Two of a quadcopter's four rotors turn anticlockwise seen from above, and this propeller is theirs. Pilots break them often, so it must be cheap to repeat.

- Diameter: 127 mm.
- Thrust: 9.5 N at about 23,500 rpm; up to 26,000 rpm in fast flight.
- Mount: a 5 mm stud rises 14.6 mm from an 11 mm round seat. A flanged lock nut 6.8 mm high clamps the propeller, and the stud must pass right through the nut.
- Dry outdoor use, 0 to 40 °C, with frequent strikes on grass and branches.
- 1,000 a year, before spares.

At this number, and with a twisted blade, moulding is the obvious way. Glass-filled nylon gives stiffness with some toughness.

Two blades leave an 11 mm hub. The hub is 7 mm high, so 14.6 − 7 − 6.8 = 0.8 mm of stud shows above the nut. The bore is 5.1 mm at the top and 5.25 mm at the seat, so that the core pin draws. The hub has 1° of draft each way from its middle.

The blade angle falls from 32° at the root to 16° at the tip, where the pitch is 114 mm. Measured along the axis, thickness falls from 2.6 to 1.2 mm (square to the blade, the root is 2.2 mm thick), and the edges keep about 0.8 mm with a small bevel so that they fill. The tip is cut square with rounded corners.

At 26,000 rpm a 1.15 g blade with its centre at 34 mm pulls 0.00115 × 0.034 × 2,723² = 290 N. Over 11 mm² at the root that is 26 MPa. Thrust adds bending, so a spin test is needed. Sharp corners between blade and hub could double the stress there or worse, to 52 MPa and more, so a fillet of 0.95 mm radius runs along each root, above and below. Its ends are sunk 0.05 mm into blade and hub: it shows about 0.6 mm each way and meets them at some 20°, where a plain corner turns through 90°. Round the blade's thin edges it runs out in a short ramp. It stays 0.4 mm clear of the seat and the nut.

The part in build123d (millimetres):

```python
"""Propeller CCW."""

import math
from build123d import *

BLADE = [(3, 2.8, -2.8, 32, 2.6), (8, 3.6, -3.6, 32, 2.4), (15, 4.8, -5, 31, 1.9), (25, 6.1, -6.8, 27, 1.6), (37, 6.8, -7.6, 23, 1.5),
         (49, 6.5, -6.9, 19.5, 1.4), (57, 5.8, -5.9, 17.5, 1.3), (63.5, 5, -4.8, 16, 1.2)]
PROP_D, TIP_R, EDGE_T, EDGE_BEVEL, EDGE_LAND, CAMBER = 127, 2.2, 0.8, 0.02, 0.2, 0.04  # the bevel is a share of the chord
HUB_D, HUB_H, HUB_BORE, HUB_DRAFT, BORE_DRAFT = 11, 7, 5.1, 1, 0.6
ROOT = (5, 3.12, -3.12, 32, 2.47)  # a blade's section beside the hub, as in BLADE
ROOT_R, ROOT_SINK, ROOT_RAMP = 0.95, 0.05, (1.5, 0.5)  # the root's fillet: radius, depth of its ends in blade and hub, and its run-out inward and past the blade's edges
UP = (Align.CENTER, Align.CENTER, Align.MIN)


def outline(corners):
    """A face through (x, y, radius) corners, each rounded to its own radius."""
    points, ends, edges = [Vector(x, y) for x, y, _ in corners], [], []
    for k, (p, (_, _, r)) in enumerate(zip(points, corners)):
        a, b = (points[k - 1] - p).normalized(), (points[(k + 1) % len(points)] - p).normalized()
        half = math.acos(a.dot(b)) / 2
        ends.append((p + a * (r / math.tan(half)), p + (a + b).normalized() * (r / math.sin(half) - r), p + b * (r / math.tan(half))))
    for k, (start, middle, end) in enumerate(ends):
        edges.append(Edge.make_line(ends[k - 1][2], start))
        if corners[k][2]:
            edges.append(Edge.make_three_point_arc(start, middle, end))
    face = Face(Wire(edges))
    return face if face.normal_at().Z > 0 else -face


def camber_line(row, share, spin):
    """y and z of a blade's mean line, share of the chord behind the leading edge."""
    _, lead, trail, angle, _ = row
    y = lead + share * (trail - lead)
    return spin * y, HUB_H / 2 + y * math.tan(math.radians(angle)) + 4 * CAMBER * (lead - trail) * (share * (1 - share) - 0.125)


def half_thickness(row, share):
    return (EDGE_T + (row[4] - EDGE_T) * 6.75 * share * (1 - share) ** 2) / 2


def blade_section(row, spin):
    upper, lower = [], []
    for share in (0, 0.12, 0.3, 0.55, 0.8, 1):
        y, z = camber_line(row, share, spin)
        half = half_thickness(row, share)
        upper.append(Vector(row[0], y, z + half))
        lower.append(Vector(row[0], y, z - half))
    nose, tail = (Vector(row[0], *camber_line(row, share, spin)) for share in (-EDGE_BEVEL, 1 + EDGE_BEVEL))
    land = Vector(0, 0, EDGE_LAND / 2)
    back, front = (upper[-1], tail + land, tail - land, lower[-1]), (lower[0], nose - land, nose + land, upper[0])
    return Face(Wire([Edge.make_spline(upper), *map(Edge.make_line, back, back[1:]), Edge.make_spline(lower[::-1]), *map(Edge.make_line, front, front[1:])]))


def hub_wall(y, z):
    """How far the hub reaches along x, less the fillet's sink."""
    r = HUB_D / 2 - abs(z - HUB_H / 2) * math.tan(math.radians(HUB_DRAFT)) - ROOT_SINK
    return math.sqrt(r ** 2 - y ** 2)


def root_slices(spin):
    """Upright slices through a blade's root, from edge to edge, filleted above and below; past each edge a last one lies within the hub."""
    slices, back, leg = [], HUB_D / 2 - 2, ROOT_R + 0.1
    for share in [k / 10 for k in range(11)]:
        y, z = camber_line(ROOT, share, spin)
        half = half_thickness(ROOT, share) - ROOT_SINK
        low, high, end = z - half, z + half, hub_wall(y, z) + leg
        slices.append(Location((0, y, 0), (90, 0, 0)) * outline([
            (back, low - leg, 0), (hub_wall(y, low - leg), low - leg, 0), (hub_wall(y, low), low, ROOT_R), (end, low, 0),
            (end, high, 0), (hub_wall(y, high), high, ROOT_R), (hub_wall(y, high + leg), high + leg, 0), (back, high + leg, 0)]))
    inward, past = ROOT_RAMP
    return [Pos(-inward, past * spin, 0) * slices[0], *slices, Pos(-inward, -past * spin, 0) * slices[-1]]


def hub_bore():
    """Radius at the seat and at the top: the core pin draws downward."""
    return HUB_BORE / 2 + HUB_H * math.tan(math.radians(BORE_DRAFT)), HUB_BORE / 2


spin = 1

hub, lean = HUB_D / 2, HUB_H / 2 * math.tan(math.radians(HUB_DRAFT))
_, lead, trail, _, _ = BLADE[-1]
tip = PROP_D / 2 - 0.2
with BuildPart() as blade:
    loft([blade_section(row, spin) for row in BLADE])
    with BuildSketch(Plane.XY.offset(-HUB_H)):
        add(outline([(0, 20 * spin, 0), (tip - 16, 20 * spin, 0), (tip, (lead - 1.2) * spin, TIP_R), (tip, (trail + 1.6) * spin, TIP_R), (tip - 16, -20 * spin, 0), (0, -20 * spin, 0)]))
    extrude(amount=3 * HUB_H, mode=Mode.INTERSECT)
    loft(root_slices(spin), ruled=True)
with BuildPart() as prop:
    with BuildSketch(Plane.YZ):
        Polygon((0, 0), (hub - lean, 0), (hub, HUB_H / 2), (hub - lean, HUB_H), (0, HUB_H), align=None)
    revolve(axis=Axis.Z)
    with PolarLocations(0, 2):
        add(blade.part)
    Cone(*hub_bore(), HUB_H, align=UP, mode=Mode.SUBTRACT)

result = prop.part
```
